Blood tubes travel through an analyser lying five abreast in a carrier that is stacked five high, and 1,500 of these are needed a year. Measured from the carrier's underside and centre, tube axes lie 12 mm up at 18 mm pitch; tubes are 13 x 75 mm, 83 mm with their 16 mm caps, slide out forward onto a needle, are pushed from behind by a 9 mm rod, and must show their bar codes upward. It drops into a seat 82.6 mm long and 96.6 mm wide, five must stand within 114 mm of height, and the stack, up to 0.7 kg, rests on two fingers 50 mm long that reach in from the sides to 43.5 mm from the centre with their tops 5.5 mm above the underside. A key in the loading bay, 22 mm long, fills the right rear corner outside 44.5 mm, and disinfectant is used daily.

With 1,500 a year and five identical nests, moulding pays. Polycarbonate is tough enough for dropped cassettes; its resistance to the disinfectant is to be tested.

The body is 82 x 96 x 22 mm, which leaves 0.3 mm play all round in its seat and makes five 110 mm high. The front is open for the caps, and the rear wall has a 10 mm notch behind each tube for the rod.

Lips above the tubes leave an 8 mm slot for the bar code. Windows through the floor let the tool form the lips' undersides, so no side cores are needed. A foam pad on the floor can press the tubes up against them.

Two cross ribs reach full height and carry the next cassette. Their notches are 15 mm wide, because a labelled tube can measure 13.6 mm: to pass under the lips its axis must sink to 11.4 mm, and the notches let it down to 11.3 mm. Notches of 14.4 mm would stop it at 11.6 mm, and let only a 13.4 mm tube pass. The ribs stand 1 mm from the floor's windows, which leaves 1 mm of steel in the tool; at 0.2 and 0.4 mm from them, that steel would be as thin as 0.3 mm. Side recesses 5.5 mm high take the fingers. The 24 x 4 mm rebate in one corner passes the key, so a cassette that is turned round or over is refused. Bevelled top corners keep it from wedging.

CAD program (CadQuery, mm):

```python
"""Cassette."""

import math
import cadquery as cq

SEAT_W, TUBE_W = 15, 27  # cassette seat and tube axis
CASSETTE_D = 82
CASSETTE_W = 96
CASSETTE_H = 22
RECESS_H, KEY_L, KEY_W = 5.5, 24, 4  # a cassette's recesses for the fingers, and the rebate in its right rear corner
TUBE_PITCH = 18
TUBE_D = 12.6
TUBE_YS = [k * TUBE_PITCH for k in range(-2, 3)]
FINGER_L = 50

LIPS = ((-12, -3), (11, 19))
CRADLES = (-15.1, 22.1)  # 1 mm clear of the floor's windows; a skirted cap reaches back to 24
TUBE_Z = TUBE_W - SEAT_W
LABEL_SLOT, CRADLE_W, RIB_T = 8, 15, 2.4  # the bar code shows between the lips; a labelled tube of up to 13.6 passes
LIP_Z = round(TUBE_Z + math.sqrt(TUBE_D ** 2 - LABEL_SLOT ** 2) / 2, 1)

half, top = CASSETTE_D / 2, CASSETTE_H + 1


def tapered(z0, z1, size, centre=(0, 0), radius=0, taper=0.6):
    sketch = cq.Sketch().rect(*size)
    if radius:
        sketch = sketch.vertices().fillet(radius)
    return (
        cq.Workplane("XY", origin=(centre[0], centre[1], z0))
        .placeSketch(sketch)
        .extrude(z1 - z0, taper=taper)
    )


def cassette_windows(body):
    """Openings from below: through the floor to the undersides of the lips, and the recesses for the fingers."""
    edge = (CASSETTE_W - RIB_T) / 2
    ribs = [-edge] + [y + TUBE_PITCH / 2 for y in TUBE_YS[:-1]] + [edge]
    for u0, u1 in LIPS:
        for y0, y1 in zip(ribs, ribs[1:]):
            size = (u1 - u0 + 2, y1 - y0 - RIB_T)
            body = body.cut(tapered(0, LIP_Z, size, ((u0 + u1) / 2, (y0 + y1) / 2), taper=2))
    for side in (-1, 1):
        body = body.cut(tapered(0, RECESS_H, (FINGER_L + 4.5, 11), (0, side * CASSETTE_W / 2), taper=2))
    return body


def slots(u0, u1, width, low):
    r = width / 2
    profile = cq.Workplane("YZ", origin=(u0, 0, 0))
    for y in TUBE_YS:
        profile = profile.polyline(
            [(y - r - 0.25, top), (y - r, low), (y + r, low), (y + r + 0.25, top)]
        ).close()
    return profile.extrude(u1 - u0)


def notches(u0, u1, width):
    r = width / 2
    profile = cq.Workplane("YZ", origin=(u0, 0, 0))
    for y in TUBE_YS:
        profile = (
            profile.moveTo(y - r - 0.25, top)
            .lineTo(y - r, TUBE_Z)
            .threePointArc((y, TUBE_Z - r), (y + r, TUBE_Z))
            .lineTo(y + r + 0.25, top)
            .close()
        )
    return profile.extrude(u1 - u0)


cassette = (
    tapered(0, CASSETTE_H, (CASSETTE_D, CASSETTE_W), radius=3.5)
    .cut(tapered(2, CASSETTE_H, (CASSETTE_D + 10, CASSETTE_W - 4.6), (6.8, 0), 1.5, -0.6))
    .cut(notches(-half - 1, 3 - half, 10))  # the push rod enters here
)
for u in CRADLES:  # these also carry the next cassette
    cassette = cassette.union(tapered(2, CASSETTE_H, (2.2, CASSETTE_W - 2), (u, 0)))
    cassette = cassette.cut(notches(u - 1.3, u + 1.3, CRADLE_W))
for u0, u1 in LIPS:
    cassette = cassette.union(tapered(2, LIP_Z + 2.2, (u1 - u0, CASSETTE_W - 2), ((u0 + u1) / 2, 0)))
    cassette = cassette.cut(slots(u0 - 0.5, u1 + 0.5, LABEL_SLOT, LIP_Z))
cassette = cassette_windows(cassette)
cassette = cassette.cut(
    tapered(0, CASSETTE_H, (2 * KEY_L, 2 * KEY_W), (-half, CASSETTE_W / 2), taper=-0.6)
)  # passes the key of the input bay
for end in (-1, 1):  # the corners are cut off, so that it can't wedge between the guides
    for side in (-1, 1):
        corner = (
            cq.Workplane("XZ", origin=(0, side * TUBE_YS[-1], 0))
            .polyline([(end * (half + 1), top - 6), (end * (half - 5), top), (end * (half + 1), top)])
            .close()
            .extrude(-side * (CASSETTE_W - TUBE_YS[-1]))
        )
        cassette = cassette.cut(corner)

result = cassette
```
